Some customers drive a small auxiliary from the back of our alternator. Design the flange on the shaft's rear end to which they bolt their coupling.

The coupling takes four M5 bolts with nuts on a 44 mm circle, and is hollow in the middle. It draws 1 N m and gives no side load. Its face must lie 35 mm behind the outer face of the alternator's rear foot. A sleeve on the shaft, 15 mm across, holds the flange at that distance; we cut it to suit your thickness.

The shaft is 10 mm thick there, with a flat 4.1 mm from its axis. An M10 nut over a lock washer clamps the flange to the sleeve at 15 N m, which gives about 7.5 kN.

The battery terminal is a stud 42.5 mm from the axis, in front of the flange. A fitter must get a socket for a 10 mm nut onto it from behind, past your part.

Every machine gets one, so 20,000 a year.

With 1 N m and no side load, a flat plate does the job; it needs no hub. It is stamped from 3.5 mm S235, the holes first and then the rim on pilots in the four bolt holes, so that rim and bolt circle agree. Zinc plating keeps off rust.

The nut's clamp does the driving. At the sleeve's mean contact radius of 6.3 mm and a friction of 0.15, 7,500 × 0.15 × 0.0063 gives 7 N m, seven times the need. If the nut should loosen, the D-shaped hole still drives: its flat lies 4.2 mm from the axis, 0.1 mm off the shaft's.

The disc is 59 mm across. This leaves 4.7 mm of metal outside the 5.5 mm bolt holes and supports the nuts fully. It also ends 13 mm short of the terminal stud's centre, enough for the socket.

The model, in FreeCAD:

```python
"""Rear disc."""

import math

import FreeCAD as App
import Part
from FreeCAD import Vector

DISC_D = 59
DISC_T = 3.5
DISC_EDGE_R = 0.4
DISC_HOLES, DISC_PCD = 4, 44
DISC_HOLE = 5.5  # for M5 bolts with nuts
REAR_BORE = 10.2
FLAT_Y = 4.1
FLAT_PLAY = 0.1


def rear_bore():  # D-shaped, for the shaft's flat
    r = REAR_BORE / 2
    y = FLAT_Y + FLAT_PLAY
    x = math.sqrt(r**2 - y**2)
    left, right = Vector(-x, y, 0), Vector(x, y, 0)
    arc = Part.Arc(left, Vector(0, -r, 0), right).toShape()
    flat = Part.LineSegment(right, left).toShape()
    return Part.Face(Part.Wire([arc, flat])).extrude(Vector(0, 0, DISC_T))


disc = Part.makeCylinder(DISC_D / 2, DISC_T)
rims = [e for e in disc.Edges if isinstance(e.Curve, Part.Circle)]
disc = disc.makeFillet(DISC_EDGE_R, rims)

cuts = [rear_bore()]
for i in range(DISC_HOLES):
    a = 2 * math.pi * i / DISC_HOLES
    pos = Vector(DISC_PCD / 2 * math.cos(a), DISC_PCD / 2 * math.sin(a), 0)
    cuts.append(Part.makeCylinder(DISC_HOLE / 2, DISC_T, pos))

result = disc.cut(cuts)
Part.show(result)
```
